- The long member under an engine stand, from the foot of its post to the front axle.
- Datum: its rear end. The rear 145 mm slides into a square socket with a 52 mm bore; it must go in by hand after coating.
- An M10 bolt comes up through the floor 27 mm from the rear end; its nut sits inside and is held from behind.
- The front end is welded to an upright plate 695 mm from the datum, 150 mm wide and 55 high.
- The front axle pushes up with 2.1 kN, 582 mm ahead of the socket's mouth. With one caster off the floor it also twists the leg with 420 N·m.
- The engine hangs above, so sag matters. 4,000 a year, used in damp garages.

A 50 mm square tube fits the 52 mm bore with room for the coating. At the socket's mouth the bending is 2.1 kN × 582 mm = 1.22 kN·m. With a 4 mm wall the section has 9,830 mm³, so S355 sees 124 MPa. The front end gives by 2.7 mm over that length. The closed section also suits the twist: 420 N·m makes only 25 MPa of shear.

The one hole, 11 mm, is in the floor only and near the tail, where the bending has almost run out. None is drilled near the mouth. The rear end stays open, so that a spanner can hold the nut.

The tube is sawn square at 695 mm, drilled, welded to its front plate and powder coated.

The part in CadQuery (millimetres):

```python
"""Leg. Its front end lies on y = 0; its rear end, the brief's datum, lies on y = LEG_L. z points up."""

import cadquery as cq

TUBE, TUBE_R = 50, 6
TUBE_WALL = 4
WHEELBASE = 700
SOCKET = 60
SOCKET_WALL = 4
SOCKET_Y = -118
LEG_INSERT = 145  # length of leg inside the socket
BRACKET_T = 6
FRAME_HOLE = 11
WHEEL_D = 75
AXLE_D = 20
EDGE = 0.5
AXLE_Z = WHEEL_D / 2
REAR_Z = AXLE_Z + AXLE_D / 2 + TUBE / 2
SOCKET_Z = REAR_Z + TUBE / 2 + BRACKET_T + SOCKET / 2
SOCKET_FLOOR = SOCKET_Z - SOCKET / 2 + SOCKET_WALL
SLOPE = (SOCKET - 2 * SOCKET_WALL - TUBE) / LEG_INSERT  # of the socket on the leg, with its play taken up
TAIL_Y = SOCKET_Y + LEG_INSERT
BRACKET_HOLE = BRACKET_T + TUBE / 2  # from the leg's front end to the middle of the front axle
LEG_Y = -WHEELBASE + BRACKET_HOLE
LEG_L = round(TAIL_Y - (SOCKET_FLOOR - AXLE_Z) * SLOPE - LEG_Y)


def box_section(w, h, wall, r):
    return (
        cq.Sketch()
        .rect(w, h)
        .vertices()
        .fillet(r)
        .reset()
        .face(
            cq.Sketch().rect(w - 2 * wall, h - 2 * wall).vertices().fillet(max(r - wall, EDGE)).reset(),
            mode="s",
        )
    )


tube = (
    cq.Workplane("XZ")
    .placeSketch(box_section(TUBE, TUBE, TUBE_WALL, TUBE_R))
    .extrude(-LEG_L)
)
# for the tail bolt
tail_hole = (
    cq.Workplane("XY", origin=(0, LEG_L - TAIL_Y, 0))
    .circle(FRAME_HOLE / 2)
    .extrude(-TUBE)
)

result = tube.cut(tail_hole)
```
